To let a robot turn a little past 180° both ways, its end stop has a finger that slides with a Ø28 f7 bar between two rubber buffers whose faces are 104 mm apart. A tab on the turning part, 26 mm wide, pushes it along the bar; the tab passes 49 to 74 mm above the bar's axis and ends 33 mm short of it toward the turning axis, which is 388 mm away, while the rest of the turning part reaches to 93 mm from the bar. The base's face lies 22 mm below the bar's axis, the push is 23 kN at the drive's peak, and in a crash the finger should bend before the tab breaks; 400 a year.

Travel sets the two widths. A hub 44 mm long slides (104 − 44) / 2 = 30 mm either way. With a nose 22 mm wide, the tab meets it 24 mm off centre, so 6 mm remain: one degree at a radius of 340.

I mill it from S355 and leave it soft, so that it bends in a crash and is then replaced. The nose leans from the hub toward the tab and ends 72 mm above the bar's axis. At its root it is about 75 mm broad. The push acts some 38 mm higher, which gives 23,000 × 38 / (75 × 22² / 6) = about 145 MPa in plain bending. The sideways offset adds twist to that.

The bore is 27.93 mm, a press fit on the bar, so finger and bar slide as one and the long bar does the guiding. The hub clears the base by 0.5 mm.

The model, in CadQuery:

```python
"""Stop finger. The origin lies on the base's face, under the middle of the bore; Y is up, Z runs along the bar, and -X points to the turning axis."""

import cadquery as cq

TIGHT = 0.04
FREE = 0.03
STOP_BAR_D = 28
STOP_BAR_Z = 22
FINGER_HUB, FINGER_NOSE, NOSE_FROM = 44, 22, 44
FINGER = [(-38, 0.5, 3), (38, 0.5, 3), (38, NOSE_FROM - 3, 4), (6, 54, 20), (-24, 94, 6), (-62, 94, 4), (-62, 64, 8), (-38, 36, 12)]
FINGER_BORE_D = STOP_BAR_D - FREE - TIGHT   # pressed on the f7 bar
LEAD = 1

finger = cq.Workplane("XY").polyline([(x, y) for x, y, _ in FINGER]).close().extrude(FINGER_HUB / 2, both=True)
for x, y, radius in FINGER:
    finger = finger.edges(cq.selectors.NearestToPointSelector((x, y, 0))).fillet(radius)

for k in (-1, 1):
    flank = cq.Workplane("XY").box(124, 64, FINGER_HUB)
    finger = finger.cut(flank.translate((-15, NOSE_FROM + 32, k * (FINGER_NOSE + FINGER_HUB) / 2)))

finger = (
    finger.copyWorkplane(cq.Workplane("XY", origin=(0, STOP_BAR_Z, FINGER_HUB / 2)))
    .pushPoints([(0, 0)])
    .cskHole(FINGER_BORE_D, FINGER_BORE_D + 2 * LEAD, 90)
)

result = finger
```
